Battery and electronics of a floating pool robot live in this part, in a wet space, sealed to IP68 and safe in a fall. In mm from centreline, midships (y astern) and keel, the hull's bridge lies at z 129.8 and offers posts with tops at z 151.5 on x ±49, y -92, 61 and 224.5. A clear lid with a cord seal lands at z 154, with screw holes at x ±46 every 51 from y -117.5 to 239.5, at (0, -133.5) and at (±21, 255.5). The lid is hollow up to z 158.8, and a foam pad under it holds the battery down. Inside go a 0.3 kg battery 72 wide, 87 long and 22.5 high at y -79, and a board 70 by 136 with its underside at z 138 and screws at x ±31, y -22, 42 and 106. Eight lead sockets with flatted 10 mm necks leave the sides at y 122.5, 152.5, 173.5 and 203.5, and an 8 mm charge socket faces astern, all at z 141.6.

One deep tray under one lid needs only one long seal. I injection mould it in ABS with 2.2 mm walls, 79 wide and 376 long, with its floor 0.4 mm above the bridge so that it hangs on the posts alone.

A flange round the top gives the cord a flat seat. The lid's 19 screws go into bosses outside the seal, each tied to the wall by a rib, so no screw hole leads inside. Ears on the flange lie on the hull's six posts.

The battery would hit the board in a fall. A bulkhead 15 mm high and 1.8 thick stands between them with six gussets behind it; short ribs hold the pack ahead and at its sides. Six bosses carry the board.

The socket holes have a flat, so the necks can't turn, and two ribs trap the charge socket's nut. Three slides form the holes in the two sides and the stern.

The part in build123d (millimetres):

```python
"""Dry box."""

import math
from build123d import *

WALL, HULL_WALL, DRAFT, FINE_DRAFT = 2.5, 2.8, 1.0, 0.6
TUNNEL_Z = 127
BRIDGE_Z = TUNNEL_Z + HULL_WALL
PILOT = 2.3
CLEAR = 3.4
BOSS = 6.2
SMALL_PILOT = 1.75
SMALL_BOSS = 4.8
BOX_X, BOX_Y0, BOX_Y1, BOX_Z, BOX_TOP, BOX_WALL, BOX_FLANGE = 39.5, -127, 249, BRIDGE_Z + 0.4, 154, 2.2, 4.5
BOX_Y, BOX_L, FLOOR_Z = (BOX_Y0 + BOX_Y1) / 2, BOX_Y1 - BOX_Y0, BOX_Z + BOX_WALL
LID_SCREW_OUT, LID_SCREWS_Y, STERN_SCREW_X = 6.5, [-117.5 + 51 * k for k in range(8)], 21
POST_X, POSTS_Y, RIB_T = 49, (-92, 61, 224.5), 1.3
RING_SEAT_D = 10.8
RING_SEAT_DEEP = 0.8
ENTRY_Z = 141.6
ENTRIES_Y = (122.5, 152.5, 173.5, 203.5)
NECK_D = 10
NECK_FLAT = 4.5
PACK_W = 72
PACK_L = 87
PACK_Y = -79
CRADLE_H, CRADLE_T, CRADLE_RUN, CRADLE_RIBS = 15, 1.8, 6.7, (6, 16, 25)
BOARD_Y = 42
BOARD_Z = 138
BOARD_HOLES = [(x, y) for x in (-31, 31) for y in (-64, 0, 64)]
tan = lambda degrees: math.tan(math.radians(degrees))
both_sides = lambda spots: [(side * x, y) for side in (1, -1) for x, y in spots]
ACROSS = Plane.YZ                                          # sketches in (y, z), drawn out along x


def outline(corners, inset=0.0, plane=Plane.XY):
    """A closed line through corners (u, v) or (u, v, radius), moved in by inset."""
    spots = [Vector(c[0], c[1]) for c in corners]
    hand = math.copysign(1, sum(a.cross(b).Z for a, b in zip(spots, spots[1:] + spots[:1])))
    bends = []
    for k, corner in enumerate(corners):
        a, b = (spots[k] - spots[k - 1]).normalized(), (spots[(k + 1) % len(spots)] - spots[k]).normalized()
        tip = spots[k] + Vector(-a.Y - b.Y, a.X + b.X) * (hand * inset / (1 + a.dot(b)))
        turn = math.atan2(a.cross(b).Z, a.dot(b))
        r = max(corner[2] - inset * math.copysign(1, turn * hand), 0.3) if len(corner) > 2 and corner[2] else 0
        run = r * math.tan(abs(turn) / 2)
        bends.append((tip - a * run, tip + (b - a).normalized() * (r / math.cos(turn / 2) - r), tip + b * run) if r else (tip,))
    bends, edges = [[plane.from_local_coords(p) for p in bend] for bend in bends], []
    for bend, after in zip(bends, bends[1:] + bends[:1]):
        if len(bend) == 3:
            edges.append(Edge.make_three_point_arc(*bend))
        if (after[0] - bend[-1]).length > 1e-6:
            edges.append(Edge.make_line(bend[-1], after[0]))
    return Wire(edges)


def prism(corners, start, end, draft=0.0, inset=0.0, plane=Plane.XY):
    """The outline drawn out from start to end along the plane's normal, narrowing by the draft on its way."""
    first = outline(corners, inset, plane.offset(start))
    if not draft:
        return Solid.extrude(Face(first), plane.z_dir * (end - start))
    return skin(first, outline(corners, inset + abs(end - start) * tan(draft), plane.offset(end)))


def skin(*wires):
    """A solid of flats and cones between outlines that have the same corners."""
    faces = [Face(wires[0]), Face(wires[-1])]
    for lower, upper in zip(wires, wires[1:]):
        for a, b in zip(lower.edges(), upper.edges()):
            if a.geom_type == GeomType.LINE:
                faces.append(Face(Wire.make_polygon([a @ 0, a @ 1, b @ 1, b @ 0])))
            else:
                faces += Shell.make_loft([Wire([a]), Wire([b])], ruled=True).faces()
    return Solid(Shell(faces)).fix()


def peg(d, start, end, draft=0.0, at=(0, 0), plane=Plane.XY):
    """A round pin or boss, d across at start."""
    base = Plane(plane.from_local_coords((*at, start)), x_dir=plane.x_dir, z_dir=plane.z_dir * math.copysign(1, end - start))
    length = abs(end - start)
    return Solid.make_cone(d / 2, d / 2 - length * tan(draft), length, base) if draft else Solid.make_cylinder(d / 2, length, base)


def pilot(mouth, end, at=(0, 0)):
    """The cored hole for a thread-forming screw 2.9."""
    return peg(PILOT, mouth, end, FINE_DRAFT, at)


def rect(w, h, r=0.0, at=(0, 0)):
    return [(at[0] + i * w / 2, at[1] + j * h / 2, r) for i, j in ((1, -1), (1, 1), (-1, 1), (-1, -1))]


def paired(*solids):
    return [*solids, *(s.mirror(Plane.YZ) for s in solids)]


POST_Z = BOX_TOP - WALL
BOX_PLAN = rect(2 * BOX_X, BOX_L, 7, (0, BOX_Y))
LID_SCREWS = both_sides([(BOX_X + LID_SCREW_OUT, y) for y in LID_SCREWS_Y]) + [(0, BOX_Y0 - LID_SCREW_OUT), *both_sides([(STERN_SCREW_X, BOX_Y1 + LID_SCREW_OUT)])]
BOX_POSTS = both_sides([(POST_X, y) for y in POSTS_Y])
SOCKET_D = 8
NUT_AF = 13


def box_wall(x, y, way):
    """The plane of the box's outside at the height of its sockets."""
    return Plane(Vector(x, y, ENTRY_Z) - Vector(*way, 0) * (BOX_TOP - ENTRY_Z) * tan(FINE_DRAFT), x_dir=(-way[1], way[0], 0), z_dir=(*way, -tan(FINE_DRAFT)))


ENTRY_PLANES = [box_wall(side * BOX_X, y, (side, 0)) for side in (1, -1) for y in ENTRIES_Y]
SOCKET_PLANE = box_wall(0, BOX_Y1, (0, 1))


def neck(play, start, end, plane=Plane.XY):
    """A lead socket's neck, with the flat that keeps it from turning."""
    return peg(NECK_D + 2 * play, start, end, plane=plane) & prism(rect(20, 20, at=(0, NECK_FLAT + play - 10)), start, end, plane=plane)


def at_ears(*solids):
    """The solids at each lid screw, with their x pointing away from the box."""
    return [Pos(x, y) * Rot(0, 0, 90 - math.copysign(90, x) if abs(x) > BOX_X else math.copysign(90, y)) * solid for x, y in LID_SCREWS for solid in solids]


def box_rim(z, thickness, ears):
    with BuildPart() as rim:
        with BuildSketch(Plane.XY.offset(z)):
            add(Face(outline(BOX_PLAN, -BOX_FLANGE)))
            for x, y in ears:
                beside = abs(x) > BOX_X
                with Locations((x - math.copysign(3, x), y) if beside else (x, y - math.copysign(3, y))):
                    RectangleRounded(14, 9, 4, rotation=0 if beside else 90)
        extrude(amount=thickness)
    return rim.part


fore, aft, top = PACK_Y - PACK_L / 2 - 0.4, PACK_Y + PACK_L / 2 + 0.4, FLOOR_Z + CRADLE_H
with BuildPart() as box:
    add([prism(BOX_PLAN, BOX_TOP, BOX_Z, FINE_DRAFT), box_rim(POST_Z, WALL, LID_SCREWS + BOX_POSTS)])
    # Bosses for the lid's screws, each tied to the wall
    add(at_ears(peg(BOSS, POST_Z, BOX_TOP - 9, DRAFT), prism(rect(LID_SCREW_OUT, RIB_T + 0.2, at=(-LID_SCREW_OUT / 2 - 1.5, 0)), POST_Z, BOX_TOP - 9, DRAFT)))
    add(prism(BOX_PLAN, BOX_TOP, FLOOR_Z, FINE_DRAFT, BOX_WALL), mode=Mode.SUBTRACT)
    # The battery's cradle: buttresses ahead, ribs beside it, and a gusseted bulkhead that bears it in a fall
    gusset = prism([(aft + 1, FLOOR_Z), (aft + CRADLE_T + CRADLE_RUN, FLOOR_Z), (aft + CRADLE_T + CRADLE_RUN - 0.2, FLOOR_Z + 3), (aft + CRADLE_T, top), (aft + 1, top)], -BOX_X, BOX_X, plane=ACROSS)
    add(prism(rect(2 * BOX_X - BOX_WALL, CRADLE_T, at=(0, aft + CRADLE_T / 2)), FLOOR_Z, top, FINE_DRAFT))
    add(paired(*(gusset & prism(rect(RIB_T + 0.2, 40, at=(x, aft)), FLOOR_Z, top, FINE_DRAFT) for x in CRADLE_RIBS),
               *(prism(rect(RIB_T + 0.2, 3, at=(x, fore - 1.5)), FLOOR_Z, top, FINE_DRAFT) for x in CRADLE_RIBS),
               *(prism(rect(2, RIB_T, at=(PACK_W / 2 + 1.25, PACK_Y + i * 25)), FLOOR_Z + 14, FLOOR_Z, -FINE_DRAFT) for i in (1, -1))))
    # A trap for the charge socket's nut, and the main board's bosses
    add(paired(prism(rect(RIB_T, 5.5, at=(NUT_AF / 2 + 0.25 + RIB_T / 2, BOX_Y1 - BOX_WALL - 2)), ENTRY_Z + 5, FLOOR_Z, -FINE_DRAFT)))
    add([peg(SMALL_BOSS, BOARD_Z, FLOOR_Z, -DRAFT, (x, BOARD_Y + y)) for x, y in BOARD_HOLES])
    add([*(peg(SMALL_PILOT, BOARD_Z, FLOOR_Z, at=(x, BOARD_Y + y)) for x, y in BOARD_HOLES), *(pilot(BOX_TOP, BOX_TOP - 9, at) for at in LID_SCREWS),
         *(peg(CLEAR, POST_Z, BOX_TOP, at=at) for at in BOX_POSTS), *(neck(0.1, -3, 1, plane) for plane in ENTRY_PLANES),
         peg(SOCKET_D + 0.2, -3, 1, plane=SOCKET_PLANE), peg(RING_SEAT_D, -RING_SEAT_DEEP, 1, plane=SOCKET_PLANE)], mode=Mode.SUBTRACT)

result = box.part
```
